The elbow casting of our robot arm is cut open on a slant so that a fitter can reach the joint screws inside. Your part closes that corner and carries on the elbow's outer skin.

Take the cut face as datum, u along it and h above it. On the middle plane the skin's crest passes (u, h) = (-118, 0), (-98, 24), (-43, 65), (5, 87), (42, 49) and (71, 0). Cross-sections are near-elliptical, up to 58 mm to each side. M3 threads, 6 mm deep, wait at u, v = (-110, 0), (-65.5, ±44), (5.5, ±54) and (63, 0), square to the face. A soft gasket takes 0.4 mm.

A circuit board and moving leads lie underneath, so keep metal within 6 mm of the skin except at the screws.

IP67, and up to 0.2 bar from inside. White. Yearly need: 300.

A deep double-curved shell that must match a cast neighbour is best cast too. At 300 a year a sand pattern pays where a pressure die doesn't, so it is A356, faced on the joint and painted white.

The wall is about 3.5 mm. Pressure hardly loads it: 0.02 MPa on at most 189 × 116 mm is 440 N, or 73 N for each of six screws.

The screws would stand far below the skin, so each one gets a solid column that joins the side wall. The columns widen upward by 2°, so the core's pattern draws out through the open face. A recess 6.2 mm wide runs down each column to 3 mm above the joint and is open to the side, where it runs out of the slope. That leaves about 3.2 mm of metal beside the recess. With a 3 mm floor and the gasket, an M3 × 8 button screw reaches 4.6 mm into its thread.

CAD program (build123d, mm):

```python
"""Elbow cover."""

import functools
import math
from bisect import bisect
from collections import namedtuple
from itertools import accumulate
from build123d import *

SEAM = 1  # gap between two links
CLEAR = {2: 2.4, 2.5: 2.9, 3: 3.4, 4: 4.5}
BEARING_FIT = {10: 0.01, 15: 0.01, 20: 0.01, 25: 0.01, 30: 0.014}  # interference of a ball bearing on its shaft, k5
LOOSE = 0.2
SEAT_PLAY = 0.06
HOLDING = (0, 90, 180, 270)  # four screws on each side keep a drive together; the others bolt it between two links
HAT = 3
SEAL_WIDTH = 5
LIP = 0.8
RING_W = 5
RING_GAP = 0.5
TUBE_BEARING_WIDTH = 4
TUBE_WALL = 1.5
TUBE_STEP = 0.5
TUBE_SINK = 0.5  # the tube of drive 6 ends under the hub's face, on which the tool flange bears
PAD_GAP = 1.2
Board = namedtuple("Board", "name d flat dome dome_bore pad sockets")
SENSOR_SOCKETS = {"Encoder": (-6.5, 13.3, 26), "Brake": (-14.25, 7, 180)}
SMALL_BOARD = Board("Servo board", 56, 24.5, 52, 41, (14.5, -2.5, 10, 15), {
    "Motor": (16.2, -16.8, 44), "Power in": (-14.4, -15.6, 236), "Power out": (-9.1, -19.2, 236), "Bus in": (-13.6, 18.8, 216), "Bus out": (-3.2, 23, 188), **SENSOR_SOCKETS})
LARGE_BOARD = Board("Large servo board", 72, 33, 64, 53, (18.5, -3, 12, 20), {
    "Motor": (19.5, -23.2, 40), "Power in": (-14.7, -25.2, 246), "Power out": (-8.9, -27.8, 246), "Bus in": (-14.5, 25.1, 210), "Bus out": (-3.5, 28.8, 187), **SENSOR_SOCKETS})


class Drive:
    """One size of joint drive. Heights run along its axis from the seat in its link toward the output."""

    def __init__(self, size, ratio, torque, gear, motor, bearing, hub, brake, input_seal, tube, board):
        self.size, self.ratio, (self.rated, self.peak), self.board = size, ratio, torque, board
        self.od, self.pcd, self.spline, self.out_pcd, self.screw, race, teeth = gear
        self.stator, stack, self.winding, self.air_gap, self.rotor_bore, self.motor_torque = motor
        self.stem, self.bearing, self.width = bearing
        self.wave_pcd, self.wave_screw, hub_web = hub
        self.brake, self.brake_pcd, brake_length, self.brake_torque = brake
        self.track, self.input_seal = input_seal
        self.tube, self.tube_bearing, self.shaft_bore = tube
        housing_holes, output_holes = (8, 8) if size == 14 else (12, 16)
        self.bolting, self.holding = [360 * k / housing_holes for k in range(housing_holes)], [angle + 180 / housing_holes for angle in HOLDING]
        self.out_bolting = [360 * k / output_holes for k in range(output_holes) if 4 * k % output_holes]
        self.seat_dowel, self.dowel_angle = 1.5 * 360 / housing_holes, 1.5 * 360 / output_holes
        # diameters
        self.pitch_d = round(size * 2.54, 1)
        self.sleeve = self.pcd - 2 * self.screw - 1
        self.flange, self.hub, self.seal = self.spline + 5, self.bearing + 8, self.od + 2
        self.seat, self.recess = self.od + SEAT_PLAY, self.flange + LOOSE
        self.shoulder, self.tail, self.across_flats = self.stem + 2, self.stem - 0.1, self.stem - 1.4
        self.cup, self.seal_plate, self.cap_pilot, self.cap_pcd = self.sleeve - 1, self.stator + 2, self.brake + 2, self.sleeve - 6
        self.ring, self.lead_r = self.stem + 9, self.brake / 2 - 3
        self.journal, self.tube_bore = self.tube + BEARING_FIT[self.tube], self.tube + 2 * (TUBE_STEP - TUBE_WALL)
        # gear side
        self.foot = 2 * self.screw
        self.race_top = self.foot + HAT + race
        self.wave_z = self.race_top + 1
        self.spline_top = self.wave_z + teeth
        self.seal_z = self.race_top + self.screw + 0.5
        self.rim = self.seal_z + SEAL_WIDTH + 0.5
        self.face = self.spline_top + 2 * self.screw + 1
        self.front_z = self.spline_top + 3
        self.tube_z = self.front_z + self.width + 1
        self.hub_top = self.front_z + self.width + hub_web
        self.tube_top = self.hub_top - (TUBE_SINK if size == 14 else 0)
        self.web, self.ledge = 2 * self.screw + 2, 3 * self.screw + 4  # of the links on both sides
        # motor side
        self.plate_z, self.plate_top = self.foot - 0.5, self.foot + 1.5
        self.coil_top = self.foot - 2
        self.stack_top = self.coil_top - (self.winding - stack) / 2
        self.stack_z = self.stack_top - stack
        self.floor = self.coil_top - self.winding - 1.5
        self.rear_z = self.floor - self.width
        self.back = self.rear_z - 1
        self.brake_z = self.back - brake_length
        # encoders and cap
        self.motor_ring_z, self.output_ring_z = (self.brake_z - k * (RING_GAP + RING_W) for k in (1, 2))
        self.shaft_end, self.cap_floor = self.motor_ring_z + 0.5, self.output_ring_z - RING_GAP
        self.tube_end = self.cap_floor - TUBE_BEARING_WIDTH
        self.cap_shoulder, self.cap_z = self.brake_z - 3, self.tube_end - LIP
        self.board_z = self.cap_z - PAD_GAP


D20 = Drive(20, 100, (52, 107), (90, 84, 70, 62, 3, 14, 8), (70, 10, 20, 51, 40, 0.75), (25, 37, 7), (34, 3, 6), (64, 56, 12, 1), (40, 47), (20, 27, 22), LARGE_BOARD)
D17 = Drive(17, 80, (28, 56), (80, 74, 60, 54, 3, 14, 7), (60, 10, 19, 43, 33, 0.5), (20, 32, 7), (27, 2.5, 6), (54, 46, 12, 0.6), (32, 39), (15, 21, 17), SMALL_BOARD)
FOREARM_D = 101
MARK_FLOORS = {1: 59, 2: 61, 3: 49, 4: 47, 5: 43, 6: 37}  # their distance from each axis; those of axes 4 and 6 lie at the back
GASKET_GAP = 0.4
COVER_FLOOR, COVER_RECESS = 3, {3: 6.2, 4: 8}  # under and round the head of a cover screw
COVER_EDGE = 0.7  # least height of the forearm cover's rim
COLLAR_T = 17
ELBOW_ROWS = ((-50.5, -120, 50.5, -120, 50.5, 2, 0), (-51, -105, 70, -102, 51, 2, 0), (-52, -80, 78, -70, 54, 2, -0.05), (-52, -62, 75, 6, 58, 2.1, -0.12),
              (-54, -56, 74, 64, 58, 2.1, -0.15), (-58, -53, 15, 63, 58, 2.1, -0.12), (-65, -52, -37, 56, 55, 2, -0.03), (-72, -52, -72, 52, 52, 2, 0))
Cover = namedtuple("Cover", "name angle offset screw screws")
ELBOW_COVER = Cover("Elbow", 37, -3, 3, ((-110, 0, 180), (-65.5, 44, 110), (5.5, 54, 80), (63, 0, 0)))
FOREARM_COVER = Cover("Forearm", 17, 29.5, 3, ((-42, 15.5, 110), (9.5, 27.5, 65), (26, 0, 0)))


class Link:
    """A cast link. It is bolted on the output of the drive `on` at `mount`, and seats the next drive at `mouth`, facing along `seat`.
     A plug is (x, y, z of its face)."""

    def __init__(self, name, rows, wall, on, mount, drive, mouth, covers, marks, pads=(), plug=None, pocket=False, turned_round=False):
        self.name, self.rows, self.wall, self.covers, self.pads, self.plug, self.pocket = name, rows, wall, covers, pads, plug, pocket
        self.on, self.drive = on, drive
        self.mount_mark, self.mouth_mark = ((MARK_FLOORS[axis], angle) for axis, angle in marks)
        end, inward, self.mount_d = mount
        rim, outward, outer_side, self.mouth_d = mouth
        self.end = Plane(end, x_dir=(0, 0, 1), z_dir=inward)
        self.mount = self.end.offset(on.face - on.rim - SEAM if on else COLLAR_T)
        self.mouth = Plane(rim, x_dir=outer_side, z_dir=outward).offset(-drive.rim)
        self.seat = Plane(self.mouth.location * Rot(0, 0, 180 * turned_round))


ELBOW = Link("Elbow", ELBOW_ROWS, 3.5, D20, ((-72, 0, 0), (1, 0, 0), 104),
             D17, ((0, -120, 0), (0, -1, 0), (1, 0, 0), FOREARM_D), [ELBOW_COVER], ((3, 90), (4, 90)), [(2, -95, 55, 0)], (20, -77, -57), True)
DOWN = (Align.CENTER, Align.CENTER, Align.MAX)


def polar(radius, angle, z=0):
    return Vector(radius * math.cos(math.radians(angle)), radius * math.sin(math.radians(angle)), z)


def bored(d, depth, places, at=Plane.XY):
    """Plain holes that go down from the given places."""
    with Locations(at), Locations(*places):
        Cylinder(d / 2, depth, align=DOWN, mode=Mode.SUBTRACT)


def on_spline(rows, t):
    """The row at t (0 to 1) of the cubic B-spline that the given rows steer."""
    spans = len(rows) - 3
    knots, k = [0, 0, 0, *range(spans + 1), spans, spans, spans], min(int(t * spans), spans - 1)
    near = list(rows[k:k + 4])
    for level in (1, 2, 3):
        for j in range(3, level - 1, -1):
            f = (t * spans - knots[j + k]) / (knots[j + k + 4 - level] - knots[j + k])
            near[j] = [a + (b - a) * f for a, b in zip(near[j - 1], near[j])]
    return near[3]


def section(xi, yi, xo, yo, half, full, shift):
    """The closed outline through the outer and the inner point, in four quarters."""
    middle, across, side = Vector(xi + xo, yi + yo) / 2, Vector(xo - xi, yo - yi) / 2, Vector(0, 0, half)
    steps, points = 5, []
    for k in range(4 * steps + 1):
        way = polar(1, 90 * k / steps)
        way /= (abs(way.X) ** full + abs(way.Y) ** full) ** (1 / full)
        points.append(middle + across * (way.X + shift * (1 - way.X ** 2)) + side * way.Y)
    ways = [way * (math.pi / 2 / steps) for way in (side, -across, -side, across, side)]
    return Wire([Edge.make_spline(points[k * steps:(k + 1) * steps + 1], ways[k:k + 2], parameters=list(range(steps + 1)), scale=False) for k in range(4)])


def inset(rows, wall):
    """The rows of the room inside a wall."""
    result = []
    for k, row in enumerate(rows):
        before, after, points = rows[max(k - 1, 0)], rows[min(k + 1, len(rows) - 1)], []
        across = (Vector(row[2:4]) - Vector(row[0:2])).normalized()
        for i, way in ((0, 1), (2, -1)):
            along = (Vector(after[i:i + 2]) - Vector(before[i:i + 2])).normalized()
            point = Vector(row[i:i + 2]) + across * way * 1.08 * wall / max(abs(across.cross(along).Z), 0.65)
            points += [point.X, point.Y]
        result.append((*points, row[4] - wall, *row[5:]))
    return result


@functools.cache
def skin(rows, wall=0):
    """A link's outer body, or with a wall the room inside it."""
    rows = inset(rows, wall) if wall else rows
    fine = [on_spline(rows, k / 1000) for k in range(1001)]
    run = [0, *accumulate(math.dist(a[:4], b[:4]) for a, b in zip(fine, fine[1:]))]
    count = round(run[-1] / 12)  # even steps, or the loft would ripple
    return Solid.make_loft([section(*fine[bisect(run, run[-1] * k / count - 1e-6)]) for k in range(count + 1)])


def joint_face(cover):
    return Plane(polar(cover.offset, cover.angle), x_dir=polar(1, cover.angle + 90), z_dir=polar(1, cover.angle))


def cover_screws(cover):
    return [(u, side * v, side * way) for u, v, way in cover.screws for side in ((1, -1) if v else (1,))]


def screw_places(cover, z=0):
    return [Vector(u, v, z) for u, v, _ in cover_screws(cover)]


def to_the_wall(cover, width, reach):
    """A slot from each screw outward."""
    with BuildSketch(mode=Mode.PRIVATE) as slots:
        for u, v, way in cover_screws(cover):
            with Locations(Vector(u, v) + polar(reach / 2, way)):
                SlotCenterToCenter(reach, width, rotation=way) if reach else Circle(width / 2)
    return slots.sketch


def lug_outline(cover, wall=1.5):
    return to_the_wall(cover, 2 * (cover.screw + wall), 24)


def teardrops(cover):
    """The recesses are open to the side, and run out of a cover's slopes; the forearm's cover is flat enough for round ones."""
    return to_the_wall(cover, COVER_RECESS[cover.screw], 0 if cover is FOREARM_COVER else 12)


def beyond(plane):
    """All that lies above a joint face."""
    return plane * Solid.make_box(500, 300, 200).moved(Pos(-200, -150, 0))


@functools.cache
def dome(link, cover, wall=0):
    """The body of a cover, or with a wall the room under it; its joint face lies on z = 0."""
    with BuildPart() as body:
        add(skin(link.rows, wall).moved(joint_face(cover).offset(GASKET_GAP).location.inverse()))
        add(beyond(Plane.XY), mode=Mode.INTERSECT)
        if cover is FOREARM_COVER and not wall:  # it would run out to a knife edge
            split(bisect_by=Plane.XY.offset(COVER_EDGE))
            extrude(body.faces().filter_by(Plane.XY).sort_by(Axis.Z)[0], amount=COVER_EDGE, dir=(0, 0, -1))
        if wall:
            extrude(Pos(0, 0, -1) * lug_outline(cover, 1.5 if cover is FOREARM_COVER else 3.3), amount=70, dir=(0, 0, 1), taper=-2, mode=Mode.SUBTRACT)
    return body.part


@functools.cache
def cover_shell(link, cover):
    with BuildPart() as shell:
        add(dome(link, cover))
        add(dome(link, cover, link.wall), mode=Mode.SUBTRACT)
        bored(CLEAR[cover.screw], COVER_FLOOR, screw_places(cover, COVER_FLOOR))
        extrude(Pos(0, 0, COVER_FLOOR) * teardrops(cover), amount=60, dir=(0, 0, 1), mode=Mode.SUBTRACT)
    return shell.part


result = cover_shell(ELBOW, ELBOW_COVER)
```
